Design the middle section of a nail drill's outer shell. It carries the motor, joins the front mechanism to the rear cap, and spreads the motor's heat to the rest of the shell.

Depths from its front face, which meets a 23 mm trim ring:
- Front housing: M18 × 0.75 male thread, reaching 5.7 mm in, held by thread locker against the hand torque.
- Coupling, 7.5 mm across, spinning, to 11.2 mm.
- Motor: front face at 15.2 mm, 19 mm across, 38 mm long, with a 6.95 mm centring boss 1.5 mm high. Two M2 × 5 screws with 4 mm heads, 12 mm apart, enter holes tapped 4 mm deep.
- Rear ring: 23.5 mm across, from 27.9 to 29.4 mm.
- Rear cap: 25.3 mm outside, M22 × 0.75 internal thread from 29.4 mm. Its inner floor at 36.3 mm squeezes an O-ring of 1 mm cord and 19 mm bore.

It needs a mark that shows when the turning collar in front is locked. The collar has its own mark, set at assembly to meet this one. Hand torque reaches 3 N m. Keep the whole handpiece light. 20,000 a year.

Heat and mass both point to aluminium, so the case is 6061, turned, drilled, engraved and anodised.

A 2 mm bulkhead in front of the motor takes the two screws from the front. With 5 mm screws that leaves 3 mm of thread in the motor and 1 mm free at the bottom of its holes. A 7 mm hole centres the motor's boss, and the 19.5 mm bore behind clears the motor's body by 0.25 mm. The bulkhead can be reached from both ends for turning.

The outside is 23.3 mm at the trim ring and flares to 25.2 mm, to run on into the rear cap. The case ends at 35.5 mm, which leaves a 0.8 mm gap and squeezes the O-ring by a fifth. The wall under the rear thread is thinnest, about 0.8 mm. A triangle cut 0.2 mm deep near the front edge shows the locked position.

The model, in CadQuery:

```python
"""Motor case.

The front face is at z = 0, and depths run back from it along -z.
MOTOR_AT, TRIM_AT and CASE_AT count from the handpiece's tip, 66.8 mm ahead of that face.
"""

from math import sqrt
import cadquery as cq

EDGE = 0.2
MARK_DEEP = 0.2
COARSE = 0.75
MOTOR_AT = 82
BOSS_D = 7
SCREW_SPAN = 12
TRIM_AT = 63.8
TRIM_L = 3
REAR_RING_D = 23.5
CASE_AT, CASE_D, CASE_SEEN = TRIM_AT + TRIM_L, 23.3, 27.9
CASE_WAIST, FLARE_D, FLARE_END = 16.5, 25.2, 26
CASE_MARK = (CASE_D, 2.2, 2.4)
CASE_L, CASE_THREAD, CASE_THREAD_L, CASE_BORE = 35.5, 18, 7, 19.5
CASE_FLOOR, BULKHEAD, SCREW_HOLE = MOTOR_AT - CASE_AT, 2, 2.4
CAP_THREAD = 22
CASE_OUTLINE = [(CASE_D - 2 * EDGE, 0), (CASE_D, EDGE), (CASE_D, CASE_WAIST), (FLARE_D, FLARE_END, -50), (FLARE_D, CASE_SEEN - 1),
                (REAR_RING_D, CASE_SEEN), (CAP_THREAD, CASE_SEEN), (CAP_THREAD, CASE_L - 0.5), (CAP_THREAD - 1, CASE_L)]


def half(outline):
    """The half section between an outline and the axis."""
    section = cq.Workplane("XZ").moveTo(0, -outline[0][1])
    for d, depth, *radius in outline:
        point = (d / 2, -depth)
        section = section.radiusArc(point, *radius) if radius else section.lineTo(*point)
    return section.lineTo(0, -outline[-1][1]).close()


def rod(d, start, end):
    return cq.Workplane("XY", origin=(0, 0, -end)).circle(d / 2).extrude(end - start)


def engraving(d, side, depth):
    """A triangle pointing to the front, centred on the depth."""
    corner = side / sqrt(3)
    return (
        cq.Workplane("ZX", origin=(0, -d / 2, -depth))
        .polygon(3, 2 * corner)
        .workplane(offset=MARK_DEEP)
        .polygon(3, 2 * corner - 4 * MARK_DEEP)
        .loft(combine=False)
    )


screw_holes = (
    cq.Workplane("XY", origin=(0, 0, -CASE_L))
    .pushPoints([(-SCREW_SPAN / 2, 0), (SCREW_SPAN / 2, 0)])
    .circle(SCREW_HOLE / 2)
    .extrude(CASE_L)
)

case = (
    half(CASE_OUTLINE)
    .revolve(360, (0, 0, 0), (0, 1, 0))
    .cut(rod(CASE_THREAD - COARSE, 0, CASE_FLOOR - BULKHEAD))
    .cut(rod(CASE_THREAD, 0, CASE_THREAD_L))
    .cut(rod(BOSS_D, 0, CASE_L))
    .cut(rod(CASE_BORE, CASE_FLOOR, CASE_L))
    .cut(screw_holes)
    .cut(engraving(*CASE_MARK))
)

result = case
```
